- A robot's cables rise through the hollow middle of its turning joint. This part keeps them off the steel.
- Heights are from the lower face of the joint's hollow carrier.
- Carrier bore: Ø54 up to 74 mm, Ø60 above that.
- A steel tube, Ø54 inside, stands in the Ø60 bore from 78 mm up. Above it a Ø54 hole goes on to the top opening at 163 mm.
- All of these turn together with the part.
- Inside: a greased bundle 24 mm across and an 8 mm air hose beside it. Both twist 180° each way and rub at the two mouths.
- It must not creep up or down.
- Quantity: 1,000 a year.

Acetal slides well against greased cable sleeves and has no hard edge to cut them. At 1,000 a year I turn it from tube in two chuckings and save a mould.

The outside is Ø53.7, a loose fit in the Ø54 bores. The bore is Ø46, so bundle and hose, 32 mm side by side, can still move as they twist. That leaves a wall of 3.85 mm.

A Ø59.6 collar, 3.9 mm thick, drops into the 4 mm gap between the carrier's step and the steel tube. The tube holds it down, so it needs no screw or glue.

The liner stands 2 mm out below and 4 mm above, so the cables never touch a metal rim. Both mouths flare in two cones, from Ø46 to Ø48 and then Ø52, which spreads the bend of the cables.

The model, in FreeCAD:

```python
"""Cable liner. z points up, and the carrier's lower face, from which the heights are counted, is at z = 142."""

import FreeCAD as App
import Part
from FreeCAD import Vector

LEAD_IN = 0.5
BACK = 142
HUMP_TOP = 305
LINER_COLLAR_Z = (216, 220)  # an acetal liner with flared ends keeps the trunk off the steel; the cable tube holds its collar down

z0 = BACK - 2
z1 = HUMP_TOP + 4
r_trunk = 53.7 / 2
r_collar = 59.6 / 2
collar_z0, collar_z1 = LINER_COLLAR_Z[0], LINER_COLLAR_Z[1] - 0.1

# (radius, z) along the outside, with a lead-in on each proud edge
outside = [
    (r_trunk - LEAD_IN, z0),
    (r_trunk, z0 + LEAD_IN),
    (r_trunk, collar_z0),
    (r_collar - LEAD_IN, collar_z0),
    (r_collar, collar_z0 + LEAD_IN),
    (r_collar, collar_z1 - LEAD_IN),
    (r_collar - LEAD_IN, collar_z1),
    (r_trunk, collar_z1),
    (r_trunk, z1 - LEAD_IN),
    (r_trunk - LEAD_IN, z1),
]

# (radius, z) along the bore
inside = [
    (52 / 2, z0),
    (48 / 2, 143),
    (46 / 2, 151),
    (46 / 2, HUMP_TOP - 7),
    (48 / 2, HUMP_TOP + 1),
    (52 / 2, z1),
]

points = [Vector(r, 0, z) for r, z in outside + inside[::-1]]
profile = Part.Face(Part.makePolygon(points + points[:1]))

result = profile.revolve(Vector(0, 0, 0), Vector(0, 0, 1), 360)
Part.show(result)
```
